A track's front wheel turns on two ball bearings of 30 mm bore, and this fixed axle carries them in a fork. All positions are from the middle: the bearings lie between 7 and 23 mm on each side, loose spacers fill the rest, and the fork's 10 mm cheeks stand from 37 to 47 mm with 30.3 mm holes. The axle must also clamp cheeks, spacers and inner rings into one stack, and let the wheel be taken out with spanners. Nothing may stand out more than 110 mm to either side. The belt loads the wheel with up to 6,250 N. It runs in mud; 240 a year.

Half the load, 3,125 N, acts 27 mm from the middle of each cheek, so the axle bends with 84 N·m. At 30 mm diameter that is 32 MPa, which C45 bar carries easily. The bearings' bore sets the diameter, not strength.

The seat is turned to 29.97 mm in one pass, so both bearings share one axis and slide on by hand. It ends 45 mm from the middle, 2 mm inside the cheek's outer face. A washer therefore bears on the cheek and not on the axle's shoulder, and the nut really clamps the stack.

Each end has an M20 thread behind a 16 mm relief groove. The axle is 162 mm long, so its ends lie at 81 mm, enough for a 6 mm washer and a tall lock nut. Both ends are alike, so it can't be fitted the wrong way round.

CAD program (CadQuery, mm):

```python
"""Idler axle."""

import cadquery as cq

SLIP = 0.03
IDLER_BEARING = (30, 62, 16)
SPACER_L = 14
IDLER_THREAD = 20
IDLER_AXLE_END = 81
FORK_U = 1.5 * SPACER_L + IDLER_BEARING[2]
FORK_T = 10


def threaded_end(d, pitch, shoulder, end):
    """Relief, thread and lead-in from a shoulder up to the end of a shaft."""
    root = d / 2 - 0.8 * pitch
    return [
        (root, shoulder),
        (root, shoulder + 2 * pitch),
        (d / 2, shoulder + 2.8 * pitch),
        (d / 2, end - 0.8 * pitch),
        (root, end),
    ]


def both_ways(half):
    """An outline and its mirror image in z = 0."""
    return [(r, -z) for r, z in reversed(half)] + half


IDLER_AXLE_HALF = [
    ((IDLER_BEARING[0] - SLIP) / 2, FORK_U + FORK_T - 3),
    ((IDLER_BEARING[0] - SLIP) / 2 - 1, FORK_U + FORK_T - 2),
    *threaded_end(IDLER_THREAD, 2.5, FORK_U + FORK_T - 2, IDLER_AXLE_END),
]
outside = both_ways(IDLER_AXLE_HALF)

result = (
    cq.Workplane("XZ")
    .polyline([(0, -IDLER_AXLE_END), *outside, (0, IDLER_AXLE_END)])
    .close()
    .revolve(360, (0, 0), (0, 1))
)
```
